- Closes the free end of a floor robot's brush roller and carries it in a ball bearing.
- Datum: the roller's end face, on its axis.
- Roller: a plastic tube, bore 18.8 mm at its end and narrowing inward by 0.6° a side, with a 0.6 mm chamfer at the mouth, outside 22 mm, with a soft sleeve of 25.2 mm over it, all ending at the datum.
- Bearing 684 (4 x 9 x 4 mm): its inner ring lies from 2.7 to 6.7 mm outside the datum.
- The fixed cap that holds the bearing has its open face 1.6 mm from the datum.
- The roller turns at 1,300 rpm. If it jams, up to 10 N may act sideways at this end.
- Hair and grit creep along the roller toward the bearing and must be held off.
- Pressed in once and never removed; 200,000 a year.

Tube, hair guard and bearing journal lie in line, so one turned-looking piece can be all three. It is moulded in acetal, which is tough and keeps a press fit well, and parted at its flange.

The spigot is 18.88 mm in diameter at the flange, about 0.08 mm over the tube's bore, with which it tapers, and 6 mm long. It is hollow with a wall of about 1.5 mm, so it cools evenly and gives a little as it is pressed in.

The flange is 28.2 mm across and 1.2 mm thick. It overlaps the sleeve's end by 1.5 mm and leaves 0.4 mm to the fixed cap, a gap that few hairs pass.

The journal is 4.04 mm in diameter, a light press in the bearing's inner ring, with a lead-in at its tip. A 5.4 mm shoulder sets the ring 2.7 mm from the roller. With 10 N at the bearing's middle, 2 mm out, the root sees 10 x 2/6.5 mm³ = 3 MPa, so no steel pin is needed.

CAD program (build123d, mm):

```python
"""Roller plug. The origin is the middle of the roller, on its axis: the roller's end face (the datum) lies at z = -77, and the journal points toward -z."""

import math
from build123d import *

WALL = 2.0
THIN = 1.6
DRAFT = 0.6
ROOT = 0.6
ROLLER_X = -8
ROLLER_L = 154
CORE_R = 11
SLEEVE_R = 12.6
HOUSING_X = (-96, 82.5)


def polar(radius, angle, origin=(0, 0)):
    return origin[0] + radius * math.cos(math.radians(angle)), origin[1] + radius * math.sin(math.radians(angle))


def closed(arcs):
    """A face from points and three-point arcs, joined by straight lines."""
    edges = []
    for this, following in zip(arcs, arcs[1:] + arcs[:1]):
        if len(this) == 3:
            edges.append(Edge.make_three_point_arc(*this))
        if (Vector(this[-1]) - Vector(following[0])).length > 1e-6:
            edges.append(Edge.make_line(this[-1], following[0]))
    return Face(Wire(edges))


def poly(*corners):
    """A polygon; a third number rounds that corner."""
    arcs = []
    for k, corner in enumerate(corners):
        before, here, after = (Vector(*c[:2]) for c in (corners[k - 1], corner, corners[(k + 1) % len(corners)]))
        radius = corner[2] if len(corner) > 2 else 0
        a, b = (before - here).normalized(), (after - here).normalized()
        half = math.radians(a.get_angle(b)) / 2
        run, bulge = radius / math.tan(half), radius / math.sin(half) - radius
        arcs.append((here + a * run, here + (a + b).normalized() * bulge, here + b * run) if radius else (here,))
    return closed(arcs)


def facing(angle, radius=0, z=0):
    """An upright plane that looks outward at that angle."""
    return Plane((*polar(radius, angle), z), (*polar(1, angle + 90), 0), (*polar(1, angle), 0))


def spun(profile, at=(0, 0)):
    """A profile of (radius, height) corners, revolved about z; the seam lies behind."""
    return Pos(*at) * Solid.revolve(facing(0).location * poly(*profile), 360, Axis.Z)


def turn(*profile, at=(0, 0), mode=Mode.ADD):
    add(spun(profile, at), mode=mode)


def taper(depth):
    return depth * math.tan(math.radians(DRAFT))


def cap_x():
    """The faces of the roller's idle cap."""
    return HOUSING_X[0] + WALL + 0.5, ROLLER_X - ROLLER_L / 2 - 1.6


end, tip, seat = -ROLLER_L / 2, cap_x()[0] + 1.8 - ROLLER_X, CORE_R - THIN + 0.04
with BuildPart() as part:
    turn((0, tip), (1.7, tip), (2.02, tip + 0.4), (2.02, tip + 4), (2.7, tip + 4), (2.7, end - 1.2, ROOT), (SLEEVE_R + 1.5, end - 1.2), (SLEEVE_R + 1.5, end), (seat, end, ROOT), (seat - taper(5.6), end + 5.6),
         (seat - 0.5, end + 6), (seat - 1.5, end + 6), (seat - THIN, end + 0.6, THIN / 2), (0, end + 0.6))

result = part.part
```
